For each cable of a patch panel, an insulating block holds eight slotted metal terminals and receives the wires, which a punch-down tool drives in from above with 100 N. The wires are 0.40 to 0.64 thick, 0.7 to 1.5 over the insulation, and lie across the block at 3.8 pitch. Each terminal is a blade 3.5 wide, 0.45 thick and 12.7 high on a 0.8 wide barbed stem, which is soldered into the board below, and grips the wire up to 11.5 above its own foot. Blocks stand side by side every 16 mm with an 8 mm cable between them; there is 36 of length and 20.4 of height above the board. The panel maker uses 320,000 a year.

An 8 mm cable at 16 pitch leaves 8 for the block; I make it 6 wide and 33 long, in white flame-retardant polycarbonate, with everything open upwards for a straight-pull mould.

A terminal needs a pocket 3.9 long. Square across the wires, it would break into the next at 3.8 pitch. Turned by 45 degrees, the pockets keep almost 1.3 of wall between them.

The wire slot is 1.6 wide at its floor, enough for the thickest insulation, and the floor, 11.5 up, stops the wire. Ribs at both ends close to about 0.7 and grip the insulation. The posts between the two wires of a pair stand 1.5 higher than the others and split the pair as it is laid in.

Five feet 0.4 high let the solder joints vent. If one foot took the whole push, it would see 100 / (5 x 1.2) = 17 MPa.

CAD program (CadQuery, mm):

```python
"""Terminal block."""

import cadquery as cq

DRAFT = 0.5
TIGHT = 0.04
FUNNEL = 0.15
BLOCK_W = 6
BLOCK_L = 33
BLOCK_H = 17.5
POST_H = 16
BLOCK_FEET = 0.4  # the solder joints vent under it
WAY_PITCH, WIRE_Z, WIRE_SLOT, WIRE_ROOM, RIB_GAP = 3.8, 11.5, 1.7, 4.1, 0.7  # ribs at both ends of each slot grip the insulation
WAYS = {n: (i - 3.5) * WAY_PITCH for i, n in enumerate((5, 4, 1, 2, 3, 6, 7, 8))}
FORK_T = 0.45
FORK_Z = 2
FORK_ANGLE = 45
STEM_W = 0.8
POCKET_L = 3.9
POCKET_W = 1.4


def symmetric(half):
    """Corners on both sides of u = 0, from those on the right."""
    return [(-u, v) for u, v in reversed(half)] + half


def rounded(length, width, radius):
    """A rectangle with rounded corners."""
    return cq.Sketch().rect(length, width).vertices().fillet(radius)


def cut_ways(body, tool):
    """Cut the tool out of the body at each way."""
    for y in WAYS.values():
        body = body.cut(tool.translate((0, y, 0)))
    return body


block = cq.Workplane("XY").placeSketch(rounded(BLOCK_W, BLOCK_L, 0.6)).extrude(BLOCK_H, taper=1)

feet = cq.Workplane("XY").rarray(1, 2 * WAY_PITCH, 1, 5).rect(BLOCK_W - 1, 1.2).extrude(-BLOCK_FEET)
block = block.union(feet)

# gaps between the ribs; the post within each pair stands higher, and splits it
half = [(RIB_GAP / 2 - 0.03, WIRE_Z), (RIB_GAP / 2 + 0.03, BLOCK_H - 3), (WAY_PITCH / 2 - 0.4, BLOCK_H)]
gap = (
    cq.Workplane("YZ")
    .polyline(symmetric(half))
    .close()
    .extrude(BLOCK_W, both=True)
    .edges("|X and <Z")
    .fillet(0.3)
)
block = cut_ways(block, gap)
lowered = (
    cq.Workplane("XY", origin=(0, 0, POST_H))
    .rarray(1, 2 * WAY_PITCH, 1, 5)
    .rect(2 * BLOCK_W, WAY_PITCH)
    .extrude(BLOCK_H - POST_H)
)
block = block.cut(lowered)

# wire slots and fork pockets
for length, width, angle, z in ((WIRE_ROOM, WIRE_SLOT, 0, WIRE_Z), (POCKET_L, POCKET_W, FORK_ANGLE, FORK_Z)):
    slot = (
        cq.Workplane("XY", origin=(0, 0, BLOCK_H))
        .placeSketch(rounded(length, width, 0.3))
        .extrude(z - BLOCK_H, taper=DRAFT)
        .rotate((0, 0, 0), (0, 0, 1), angle)
    )
    block = cut_ways(block, slot)

# the stems' barbs bite into these
stem = (
    cq.Workplane("XY")
    .rect(STEM_W - TIGHT, FORK_T - TIGHT)
    .extrude(FORK_Z + 1)  # runs on into the pocket
    .rotate((0, 0, 0), (0, 0, 1), FORK_ANGLE)
)
block = cut_ways(block, stem)
floors = block.faces("|Z").filter(lambda face: abs(face.Center().z - FORK_Z) < 0.01).vals()
rims = [edge for floor in floors for wire in floor.innerWires() for edge in wire.Edges()]
block = block.newObject(rims).chamfer(2 * FUNNEL)

result = block
```
